- Function: the upright shaft on which a 9 kg radiometer swings ±60° on a spacecraft.
- Datum: the shaft's middle; distances along it.
- Two 6000 ball bearings (bore 10 mm, width 8 mm) lie from 22 to 30 mm on either side. Their inner rings must sit tight, their outer rings slide into the bracket and are held there by retaining compound, and a spacer lies between the inner rings.
- A gear with a 10 mm bore is held by a 3 mm cross pin at +43 mm.
- Two lugs, 12 mm thick and bored 10 mm, carry the radiometer. Their 3 mm cross pins are at ±54 mm, square to the gear's.
- Loads: up to 550 N sideways at one lug in a 7 g launch, as the radiometer hangs low, and up to 5.7 N m from the gear.
- Three a year, for use in vacuum.

Everything on the shaft has a 10 mm bore, so it starts as plain bar: stainless 420, hardened and tempered, sawn to 120 mm from 10.5 mm stock and ground. It needs no coating.

Only the two bearing seats are ground tight, to 10.01 mm. The rest is 9.98 mm. So a bearing slides freely from the end and is pressed only over its own 8 mm, and gear and lugs go on by hand. Both ends are chamfered by 0.5 mm.

Three 3 mm holes go right through for the pins, the gear's square to the other two. Each is reamed to size through the shaft and its gear or lug together, so that the pressed pin lines up in both.

At launch 550 N acts 28 mm outside a bearing's middle: 15.4 N m, or 157 MPa in a 10 mm shaft. The gear's 5.7 N m loads each end of its pin with 570 N, or 81 MPa in shear. Hardened 420 carries the bending easily, and a plain steel pin the shear.

The part in build123d (millimetres):

```python
"""Scan shaft."""

from build123d import *

SCAN_LUG_X = 48
SCAN_BRACKET_T = 60
PRESS = 0.01
SLIP = 0.02
LEAD_IN = 0.5
BEARINGS = {"6002": (15, 20.4, 32, 9), "6201": (12, 18.4, 32, 10), "626": (6, 10.2, 19, 6), "6000": (10, 15.1, 26, 8)}
X, Y, Z = Vector(1, 0, 0), Vector(0, 1, 0), Vector(0, 0, 1)
DOWN = (Align.CENTER, Align.CENTER, Align.MAX)
CUT = Mode.SUBTRACT


def at(point, way=Z, across=None):
    return Plane(origin=tuple(point), z_dir=tuple(way), x_dir=across and tuple(across)).location


def corners(face, convex):
    def sharp(vertex):
        ways = [(edge % end) * (1 - 2 * end) for edge in face.edges() for end in (0, 1) if (edge @ end - Vector(vertex)).length < 1e-5]
        middle = ways[0] + ways[1]
        return middle.length > 0.1 and face.is_inside(Vector(vertex) + middle.normalized() * 0.3) == convex

    return [vertex for vertex in face.vertices() if sharp(vertex)]


def profile(points=(), discs=(), inside=0, outside=0, plane=Plane.XY):
    """A polygon joined with discs (x, y, r), its inside and outside corners rounded."""
    with BuildSketch(plane) as sketch:
        if points:
            turning = sum(a[0] * b[1] - a[1] * b[0] for a, b in zip(points, [*points[1:], points[0]]))
            Polygon(*(points if turning > 0 else points[::-1]), align=None)
        for x, y, r in discs:
            with Locations((x, y)):
                Circle(r)
        for radius, convex in ((inside, False), (outside, True)):
            if radius and (chosen := corners(sketch.sketch_local.face(), convex)):
                fillet(chosen, radius)
    return sketch.sketch


def turned(points, mode=Mode.ADD):
    revolve(profile(points, plane=Plane.XZ), Axis.Z, mode=mode)


def drilled(places, d, depth):
    with Locations(*places):
        Cylinder(d / 2, depth, align=DOWN, mode=CUT)


GEAR_HUB = 10


def shaft_outline(d, half, *seats):
    """Tight in its bearings over each seat, (from, to), and a slip fit elsewhere."""
    tight, slip = (d + PRESS) / 2, (d - SLIP) / 2
    steps = [point for start, end in seats for point in ((slip, start), (tight, start), (tight, end), (slip, end))]
    return [(0, -half), (slip - LEAD_IN, -half), (slip, LEAD_IN - half), *steps, (slip, half - LEAD_IN), (slip - LEAD_IN, half), (0, half)]


SCAN_SPAN = SCAN_BRACKET_T / 2 - BEARINGS["6000"][3]
SCAN_SHAFT_HALF = SCAN_LUG_X + 12
SCAN_SHAFT = shaft_outline(10, SCAN_SHAFT_HALF, (-SCAN_BRACKET_T / 2, -SCAN_SPAN), (SCAN_SPAN, SCAN_BRACKET_T / 2))  # m5 seats, relieved between

with BuildPart() as part:
    turned(SCAN_SHAFT)
    drilled([at((5, 0, SCAN_LUG_X - GEAR_HUB / 2), X)] + [at((0, 5, side * (SCAN_LUG_X + 6)), Y) for side in (-1, 1)], 3, 10)

result = part.part
```
